Needed: the shaft of a motor-driven cable spool, 150 a year. It carries the drum, and lets the cable's wires pass to a slip ring inside it. Datum: the left support's inner face, z toward the right support; mm.

- Bearings, bore 15: z = −5 to 0 and 99 to 104.
- The drum, bore 18.3, sits between z = 1 and 98. A 3 mm cross pin at z = 18 drives it.
- The cable's wires enter from the drum at z = 66 to 78, on the pin's axis.
- A fixed slip ring capsule, 12.5 in diameter, reaches in from the right to z = 87. Its turning stem, 5 in diameter, reaches z = 78 and must turn with the shaft.
- A belt pulley, bore 6 with a set screw, sits left of z = −8.5. The belt runs at z = −20 on a 9.55 radius. A cover begins at z = −26.
- Worst load: a 20 N snatch at 24.5 radius, 0.49 N m.

The slip ring decides the right end. The shaft has to turn freely round its capsule, inside a 15 mm bearing, so I bore 13 mm and keep a wall of 1 mm under the bearing. A 5.1 mm bore runs on to take the stem, which is 0.1 mm loose in it and is glued in with silicone, so that it turns with the shaft. A 12 × 4 mm slot, milled from one side, lets the wires out to the drum.

The body stays at the bar's own 18 mm. Both ends are turned to 14.98 mm for the bearings, and the shoulders, 99 mm apart, locate them.

At the left a 5.98 mm stub takes the pulley, with a flat for its set screw. The snatch puts 0.49 / 0.00955 = 51 N in the belt. With about twice that on the stub, bending at its root reaches roughly 70 MPa. Aluminium 6061-T6 yields at about 275 MPa, so steel is not needed, and aluminium is lighter and quicker to turn.

The model, in CadQuery:

```python
"""Spool shaft. The brief's datum, the left support's inner face, is at z = 12 here."""

import cadquery as cq

LEFT_CHEEK, RIGHT_CHEEK, CHEEK_WEB = (-14, 12), (111, 123), 6
BEARING_BORE = 15
BEARING_W = 5
SHAFT_D, STUB_D, STUB_FLAT, STUB_END, SHAFT_FIT = 18, 6, 5.5, -12, 0.02
DRUM_PIN = 3
DRUM_PIN_Z = 30
DRUM_SLOT = (12, 4)
DRUM_SLOT_Z = 84
RING_L = 18
RING_BORE = 13
ROTOR_BORE = 5.1
PULLEY_Z = 3.5
WEB_Z = LEFT_CHEEK[1] - CHEEK_WEB
RING_Z = RIGHT_CHEEK[0] + CHEEK_WEB
SHAFT_END = RIGHT_CHEEK[0] + BEARING_W
RING_FLOOR, ROTOR_FLOOR = RING_Z - RING_L - 1, DRUM_SLOT_Z - 2


def turned(*profile):
    """Revolves a closed (radius, z) outline about z."""
    return cq.Workplane("XZ").polyline(profile).close().revolve(360, (0, 0, 0), (0, 1, 0))


stub, seat, body = (STUB_D - SHAFT_FIT) / 2, (BEARING_BORE - SHAFT_FIT) / 2, SHAFT_D / 2
left, right, step = LEFT_CHEEK[1], RIGHT_CHEEK[0], WEB_Z

shaft = turned(
    (0, STUB_END), (stub - 0.5, STUB_END), (stub, STUB_END + 0.5), (stub, step), (seat - 0.5, step), (seat, step + 0.5), (seat, left),
    (body - 0.5, left), (body, left + 0.5), (body, right - 0.5), (body - 0.5, right), (seat, right), (seat, SHAFT_END - 0.3), (seat - 0.3, SHAFT_END), (0, SHAFT_END),
)

ring_bore = cq.Workplane("XY", origin=(0, 0, RING_FLOOR)).circle(RING_BORE / 2).extrude(SHAFT_END - RING_FLOOR)
rotor_bore = cq.Workplane("XY", origin=(0, 0, ROTOR_FLOOR)).circle(ROTOR_BORE / 2).extrude(SHAFT_END - ROTOR_FLOOR)
stub_flat = cq.Workplane("XY", origin=(0, STUB_FLAT - STUB_D / 2, STUB_END)).box(
    SHAFT_D, body, PULLEY_Z - STUB_END, centered=(True, False, False)
)
drum_pin = cq.Workplane("XZ", origin=(0, 0, DRUM_PIN_Z)).circle(DRUM_PIN / 2).extrude(body, both=True)
drum_slot = cq.Workplane("XZ", origin=(0, 0, DRUM_SLOT_Z)).slot2D(*DRUM_SLOT, angle=90).extrude(-body)

result = shaft.cut(ring_bore).cut(rotor_bore).cut(stub_flat).cut(drum_pin).cut(drum_slot)
```
